- Ties the foot of a wall-mounted training machine to the wall; the floor carries the weight.
- Datum: the wall's face, the machine's centreline and the floor.
- Two steel uprights, 101.6 mm deep, with their inner faces 621.2 mm apart and their backs 18.4 mm off the wall.
- Two M10 wall anchors, 550 mm apart, 92 mm above the floor.
- A base beam below has its top at 68.8 mm. Weights between the uprights come to 24.2 mm from the wall and 34.6 mm from each upright.
- Load: up to 700 N drawing the machine off the wall, shared by both anchors.
- Heated rooms, damp cleaning.
- 400 needed a year.

The plate must bridge the 18.4 mm behind the uprights and still give the anchors a flat seat. A bent U does both: its back lies on the wall, and its 55 mm legs run forward along the uprights' inner faces, overlapping them by 36.6 mm for welding.

It is laser-cut from 4.76 mm mild steel and bent with an inner radius equal to the thickness. The back stays about 19 mm clear of the weights.

Each anchor sits 35.6 mm from an upright. At 350 N that is 12.5 N·m on a strip 40 mm high, less its 12 mm hole, or about 118 MPa, half of the steel's yield. The 40 mm height also keeps the plate 3 mm above the base beam. The 12 mm holes give M10 anchors 2 mm of play for drilling errors in the wall. It is powder-coated with the frame.

The model, in FreeCAD:

```python
"""Lower wall plate. The wall's face is z = 0, with z into the room; y points up from the anchors' height, 92 mm above the floor."""

import FreeCAD as App
import Part
from FreeCAD import Vector

PLATE = 4.76
HEAVY = 6.35
BEND_R = {PLATE: PLATE, HEAVY: 8}  # inner radius for each
TUBE_H = 50.8
UPRIGHT_X = 336
OPENING = 2 * UPRIGHT_X - TUBE_H
LOWER_H = 40
WALL_LEG = 55
ANCHOR_X = 275
ANCHOR_HOLE = 12


def rounded_block(span, width, z0, z1, r):
    """A block from z0 to z1, centred in x and y, with its bottom edges along y rounded."""
    block = Part.makeBox(span, width, z1 - z0, Vector(-span / 2, -width / 2, z0))
    edges = [
        e
        for e in block.Edges
        if abs(e.tangentAt(e.FirstParameter).y) > 0.99 and e.CenterOfMass.z < z0 + 0.001
    ]
    return block.makeFillet(r, edges)


def channel(span, leg, width, t):
    """A bent U with its back on z = 0 and its legs at both ends of x."""
    inside = rounded_block(span - 2 * t, width, t, leg, BEND_R[t])
    return rounded_block(span, width, 0, leg, BEND_R[t] + t).cut(inside)


height = LOWER_H
t = PLATE

holes = [
    Part.makeCylinder(ANCHOR_HOLE / 2, t + 2, Vector(x, 0, -1))
    for x in (-ANCHOR_X, ANCHOR_X)
]

result = channel(OPENING, WALL_LEG, height, t).cut(holes).removeSplitter()
Part.show(result)
```
